A small gear motor drives the input of a strain wave reducer through a hollow pivot; you design the shaft between them. Zero is its motor-side end.

The motor's shaft is 6 mm with a flat 0.5 mm deep, and its tip reaches 12.5 mm in. A bearing of 10 × 15 × 4 mm sits from 7.5 to 11.5 mm, in a 15 mm bore that begins 0.5 mm from zero and leads from there. Beyond the bearing the passage narrows to 13 mm for 5 mm. The reducer's input has a 9 mm bore from 34.8 to 47 mm and an M3 set screw at 44.6.

It turns at 84 rpm with up to 1 N m, both ways, and the boom's brake holds through it, so it must not slip. The space is closed and greased. Two a year.

One slender shaft has to grip two others and run in a bearing, so I turn it from 303 stainless, which holds a set screw's thread and a bearing fit better than aluminium would.

The motor end is a 14 mm head, 7 mm long, which turns freely in the 15 mm bore. It gives an M4 set screw at 3.5 mm enough thread to press on the motor's flat. The 6 mm socket is 14.5 deep, 2 more than the motor's shaft needs.

A short step of 11.5 mm touches only the bearing's inner ring. The 10 mm journal then runs on to 34.8 mm, where its shoulder locates the reducer's input on a 9 mm end.

That end has a flat 0.5 deep and 7 long under the M3 screw, so it cannot slip round. At 1 N m the 9 mm section sees about 7 MPa in shear.

The model, in build123d:

```python
"""Lift shaft."""

from build123d import *

HEAD_SINK = 2.24  # ISO 10642 head, in screw diameters
SLIP = 0.02
WAVE_20 = dict(od=70, w=7.5, pcd=62, n=12, length=33.5, pd=50.8, boss=32, bore=16, boss_pcd=24, boss_n=8, screw=5, proud=4.7, hub=20.9, shaft=9)
LIFT_MOTOR = dict(d=32, gear=33, can_d=30, can=38, tail=12, boss=16, pcd=26, shaft=6, out=16)
LIFT_CUP_Y = 88
LIFT_SEAT_Y = LIFT_CUP_Y + WAVE_20["length"] - WAVE_20["w"] - WAVE_20["proud"]
LIFT_MOTOR_Y = 71
LIFT_SHAFT_Y = 74.5
LIFT_SET_Y = 78
SHAFT_RACE, SHAFT_RACE_Y = (10, 15, 4), 82  # bearing 6700
UP = (0, 0, 1)
DOWN = (0, 0, -1)
ASTERN = (-1, 0, 0)
TOP = (Align.CENTER, Align.CENTER, Align.MAX)


def at(point, way, x_dir=None):
    """A place with its z along way."""
    return Plane(origin=point, z_dir=way, x_dir=x_dir).location


def outline(*corners, edge=fillet):
    """A face through corners (x, y); a third number rounds that corner."""
    points = [c[:2] for c in corners]
    if sum(a[0] * b[1] - a[1] * b[0] for a, b in zip(points, points[1:] + points[:1])) < 0:
        points.reverse()
    with BuildSketch() as face:
        Polygon(*points, align=None)
        for x, y, size in [c for c in corners if len(c) > 2 and c[2]]:
            edge(face.vertices().sort_by_distance((x, y, 0))[0], size)
    return face.sketch


def section(*corners):
    """The half section of a round piece through corners (diameter, z); a third number chamfers that corner."""
    return Plane.XZ * outline(*[(c[0] / 2, *c[1:]) for c in corners], edge=chamfer)


def drill(points, d, z=0, depth=60, way=DOWN, sink=0, bore=None, lead=0):
    """Holes from points (x, y) at height z, or (x, y, z). sink: for countersunk screws of that size; bore: (diameter, depth) of a counterbore; lead: the mouth's chamfer."""
    with Locations(*[at((*p, z)[:3], -Vector(way)) for p in points]):
        Cylinder(d / 2, depth, align=TOP, mode=Mode.SUBTRACT)
        if sink:
            Cone(d / 2, HEAD_SINK * sink / 2, (HEAD_SINK * sink - d) / 2, align=TOP, mode=Mode.SUBTRACT)
        if bore:
            Cylinder(bore[0] / 2, bore[1], align=TOP, mode=Mode.SUBTRACT)
        if lead:
            mouth = (bore[0] if bore else d) / 2
            Cone(mouth, mouth + lead, lead, align=TOP, mode=Mode.SUBTRACT)


LIFT_PLUG_Z, LIFT_END_Z = LIFT_SEAT_Y - LIFT_SHAFT_Y, LIFT_CUP_Y + WAVE_20["length"] - LIFT_SHAFT_Y

d, socket = WAVE_20["shaft"] - SLIP, LIFT_MOTOR_Y + LIFT_MOTOR["out"] + 2 - LIFT_SHAFT_Y
journal, race = SHAFT_RACE[0] - SLIP, SHAFT_RACE_Y - LIFT_SHAFT_Y
with BuildPart() as shaft:
    revolve(section((0, 0), (14, 0, 0.4), (14, race - 0.5), (11.5, race - 0.5), (11.5, race), (journal, race), (journal, LIFT_PLUG_Z), (d, LIFT_PLUG_Z), (d, LIFT_END_Z, 0.4), (0, LIFT_END_Z)), Axis.Z)
    drill([(0, 0)], LIFT_MOTOR["shaft"], 0, socket, UP)
    drill([(7, 0)], 4, LIFT_SET_Y - LIFT_SHAFT_Y, 7, ASTERN)
    with Locations((d / 2 + 1.5, 0, LIFT_END_Z)):
        Box(4, d, 7, align=TOP, mode=Mode.SUBTRACT)  # flat for the wave generator's set screw

result = shaft.part
```
